This nut clamps a toggle switch into a dashboard. It runs on a 15/32-32 UNS bushing (11.9 mm) and pulls the panel against the switch's shoulder. Taking that shoulder as zero, full thread runs from 1.3 to 6.0 mm. Panels are 1 to 3 mm thick, with holes up to 12.7 mm.

It goes on last, over a handle 9.3 mm across at its widest. Fitters use a 9/16 in (14.3 mm) spanner and may start the nut either way up. Expect vibration, damp air and -30 to 65 °C. Quantity: 200,000 a year.

With a 3 mm panel, only 3 mm of full thread remains above it. A thickness of 2.2 mm fits there and spans 2.2 / 0.794 = 2.8 pitches, countersinks included.

The spanner sets 14.3 mm across flats. Over a 12.7 mm hole, that leaves a bearing ring 0.8 mm wide when centred, and 0.4 mm at its narrowest when the bushing sits to one side. The thread's bore, about 11 mm, clears the 9.3 mm handle.

Low-carbon steel C10C is upset, formed to a hexagon and pierced on a nut former, then tapped and zinc plated against damp. Both faces have a 12.5 mm countersink, so the thread starts easily whichever way up the nut is. The corners are chamfered at 15 degrees below and 30 degrees above.

CAD program (CadQuery, mm):

```python
"""Mounting nut. Chamfered and countersunk on both sides. Heights count from its lower face, not from the switch's shoulder."""

import cadquery as cq
from math import cos, radians, tan

BUSH_D = 11.9
NUT_AF = 14.3
NUT_T = 2.2
NUT_CHAMFER = (15, 30)
NUT_SINK = 12.5

corner = NUT_AF / 2 / cos(radians(30))
rise, drop = ((corner - NUT_AF / 2) * tan(radians(angle)) for angle in NUT_CHAMFER)
sink = (NUT_SINK - BUSH_D) / 2 * tan(radians(NUT_CHAMFER[1]))

hexagon = cq.Workplane("XY").polygon(6, 2 * corner).extrude(NUT_T)
nut = (
    cq.Workplane("XZ")
    .polyline([
        (BUSH_D / 2, sink), (NUT_SINK / 2, 0), (NUT_AF / 2, 0), (corner, rise), (corner, NUT_T - drop),
        (NUT_AF / 2, NUT_T), (NUT_SINK / 2, NUT_T), (BUSH_D / 2, NUT_T - sink),
    ])
    .close()
    .revolve(360, (0, 0), (0, 1))
    .intersect(hexagon, clean=True)
)

result = nut
```
